The shaft that a spring spins to close a breaker. It only ever turns one way; 500 a year. Datum: the truck's middle, x along the shaft.

Its left end runs in two bronze bushes, bore 18, at x −169 to −149 and −101 to −81. They sit in a hub that itself turns in a single ball bearing, at x −146.9 to −133.9. A one-way bearing, bore 25, 15 wide, sits at x 131.7 to 146.7, in a plate. Fixed to the shaft are a ratchet dog from x −80.8, a hold arm from −45 (both 12.7 wide), a flywheel hub from −14 to 0, and a cam from 65 to 80.9. You may bore these up to 32. A crank, bore 25, sits at 147 to 162.9.

The spring pulls on the crank at x 190 with up to 1.9 kN, 25 mm off the axis. It pulls upright, and is stretched most when the crank points straight down. The cam takes about 60 N m, and its roller pushes back on it with up to 3.5 kN.

Everything goes on from the ends, so the shaft steps down both ways from a Ø28 middle: to Ø18 for the bushes, and to Ø25 for the one-way bearing and the crank. The step at x 131.7 is the bearing's shoulder.

The highest stress is bending at the cam, 66 mm from the one-way bearing. The hub can tilt in its ball bearing, so the span reaches to that one and is 280: 3.5 kN × 213 × 66 / 280 = 176 N m, or about 130 MPa in Ø28 with its cross hole. The Ø18 end takes 0.83 kN × 60 = 50 N m at its step, or about 87 MPa. C45 is ample. It is turned from bar and ground.

Five 6 mm cross pins fix the hubs. The crank's hole lies at right angles to the other four, so that it crosses the spring's pull when that is greatest and sits where bending is least. Hub seats are 0.02 under size to slide. Only the bearing's seat is 0.015 over, for a press fit.

The model, in CadQuery:

```python
"""Cam shaft."""

import cadquery as cq

PLATE_13 = 12.7
PLATE_16 = 15.88
CHEEK_IN = 134
CHEEK_OUT = CHEEK_IN + PLATE_13
HUB_FIT = 0.02
FREEWHEEL, BACKSTOP = (30, 62, 16), (25, 52, 15)  # bore, outside, width
SEAT_FIT = 0.015
CAM_SHAFT_D = 25
CAM_X = 65
FLYWHEEL_X = -14
FLYWHEEL_HUB = (44, 14)
CRANK_X = CHEEK_OUT + 0.3
GEAR_X = (-168, -152)
HOLD_X = -45
HAND_LEVER_X = -110
HUB_SEAT_X = (GEAR_X[0] - 1, HAND_LEVER_X + FREEWHEEL[2])
HUB_FLANGE_X = (-93, -81)
HUB_BUSH = (18, 20, 20)
DOG_X = HUB_FLANGE_X[1] + 0.2
CAM_MIDDLE_D, CAM_SHOULDER = 28, CHEEK_OUT - BACKSTOP[2]
SHAFT_STEPS = (  # diameters, and the x at which they begin and end
    (HUB_BUSH[0] - HUB_FIT, CAM_MIDDLE_D - HUB_FIT, CAM_SHAFT_D + SEAT_FIT, CAM_SHAFT_D - HUB_FIT),
    (HUB_SEAT_X[0], DOG_X, CAM_SHOULDER, CRANK_X, CRANK_X + PLATE_16),
)
CROSS_PIN = (6, 40)
CAM_PIN_X = (CAM_X + PLATE_16 / 2, DOG_X + PLATE_13 / 2, HOLD_X + PLATE_13 / 2, FLYWHEEL_X + FLYWHEEL_HUB[1] / 2)


def make_shaft(pin_d, pins):
    """Pinned hubs slide onto the middle and the right end; only the one-way bearing's inner ring is pressed on, up to its shoulder."""
    diameters, xs = SHAFT_STEPS
    shaft = cq.Workplane("YZ")
    for d, start, end in zip(diameters, xs, xs[1:]):
        shaft = shaft.union(cq.Workplane("YZ", origin=(start, 0, 0)).circle(d / 2).extrude(end - start))
    shoulders = shaft.edges(cq.selectors.RadiusNthSelector(-1))
    shaft = shaft.edges("<X or >X").add(shoulders).chamfer(0.5)
    pin_holes = (
        cq.Workplane("XY")
        .pushPoints([(x, 0) for x in pins])
        .circle(pin_d / 2)
        .extrude(max(diameters), both=True)
    )
    return shaft.cut(pin_holes)


crank_pin_hole = (
    cq.Workplane("XZ")
    .center(CRANK_X + PLATE_16 / 2, 0)
    .circle(CROSS_PIN[0] / 2)
    .extrude(CAM_SHAFT_D, both=True)
)

result = make_shaft(CROSS_PIN[0], CAM_PIN_X).cut(crank_pin_hole)
```
